- Part of the guard rail beside a ladder's exit onto a deck 3.1 m up. Climbers haul themselves up by it.
- Datum: the axis of its standing upright, at the top of the one foot plate it may stand on. A second foot would reach into the ladder's entrance.
- Top rail axis 1,188 mm above the datum, in line with the neighbouring rails.
- A second upright 283 mm away carries a gate-lock plate from 713 to 893 mm up.
- A 32 mm knee rail joins both uprights at 518 mm.
- Clamp plates tie the standing upright to the next panel; they fit rails 38 mm thick.
- Worst pull: 1 kN sideways at the top, with no help counted from the clamp.
- Indoors, gripped by bare hands. Four needed a year.

With one foot, the standing leg is a cantilever: 1 kN × 1,188 mm = 1.19 kN m at its base. The clamps fix the outside at 38 mm, so only wall and steel are free.

A 2.5 mm wall would see 511 MPa. A 5 mm wall has a section modulus of 3,800 mm³ and sees 313 MPa, which S355 bears and S235 does not.

The hoop is one tube, bent twice at 76 mm radius over a mandrel, so there is no joint under the hand. The second leg stops 480 mm above the datum, just below the knee rail. That carries the lock plate and keeps the floor at the ladder free. The foot and the knee rail are welded on, and the panel is painted.

A climber's bare hand can meet the second leg's open lower end, where square sawn edges could cut it. They are broken by 0.5 mm, outside and in, before the panel is painted.

The model, in build123d:

```python
"""Grab hoop."""

from build123d import *

X, Y, Z = Vector(1, 0, 0), Vector(0, 1, 0), Vector(0, 0, 1)
ON_BASE = (Align.CENTER, Align.CENTER, Align.MIN)
EDGE_BREAK = 0.5  # by 45 degrees, on the cut edges that hands meet
DEPTH = 2200
HEADROOM = 2960
TUBE = 150
DECK = HEADROOM + TUBE
RAIL_D = 38
RAIL_BEND = 76
HANDHOLD_WALL = 5  # a climber hauls on this hoop
RAIL_INSET, RAIL_TOP, KNEE_Z = 47, 4310, 3640
RAIL_Y = DEPTH / 2 - RAIL_INSET
RAIL_FOOT = (110, 100, 12)
RAIL_BASE = DECK + RAIL_FOOT[2]
RAIL_H = RAIL_TOP - RAIL_BASE
PANEL_GAP = 120
SIDE_PANEL = 1300
WING_Y = SIDE_PANEL / 2 + PANEL_GAP
WING = RAIL_Y - WING_Y


def at(x=0, y=0, z=0, up=Z, along=None):
    """A place whose own z points along up, and whose own x points along along."""
    return Location(Plane((x, y, z), x_dir=along or (Y if abs(up.X) > 0.9 else X), z_dir=up))


def boss(d, length, spots=((0, 0, 0),), way=Z, mode=Mode.ADD):
    """Cylinders that start at the spots and run along way."""
    with Locations(*[at(*spot, up=way) for spot in spots]):
        Cylinder(d / 2, length, align=ON_BASE, mode=mode)


def bore(d, depth, spots=((0, 0, 0),), way=Z):
    boss(d, depth, spots, way, Mode.SUBTRACT)


def hoop_path(length, wing=0):
    """The corners of a panel's frame; a wing turns the corner of the deck."""
    return [(0, 0, 0), (0, 0, RAIL_H), (length, 0, RAIL_H), *([(length, wing, RAIL_H)] if wing else []), (length, wing, 0)]


def grab_path():
    return [*hoop_path(WING)[:-1], (WING, 0, KNEE_Z - RAIL_BASE - RAIL_D)]


d = RAIL_D
wall = HANDHOLD_WALL
corners = grab_path()
copes = ()

corners = [Vector(*c) for c in corners]
with BuildPart() as tube:
    with BuildLine() as path:
        last = corners[0]
        for a, b, c in zip(corners, corners[1:], corners[2:]):
            coming, going = (b - a).normalized(), (c - b).normalized()
            Line(last, b - coming * RAIL_BEND)
            last = b + going * RAIL_BEND
            TangentArc(b - coming * RAIL_BEND, last, tangent=coming)
        Line(last, corners[-1])
    with BuildSketch(Plane(corners[0], z_dir=corners[1] - corners[0])):
        Circle(d / 2)
        Circle(d / 2 - wall, mode=Mode.SUBTRACT)
    sweep(path=path.wire())
    for spot, axis in copes:
        bore(RAIL_D, 2 * d, [Vector(*spot) - axis * d], axis)
    open_end = tube.faces().filter_by(GeomType.PLANE).sort_by(Axis.Z)[-1]  # the lower one is welded to the foot
    chamfer(open_end.edges(), EDGE_BREAK)

result = tube.part
```
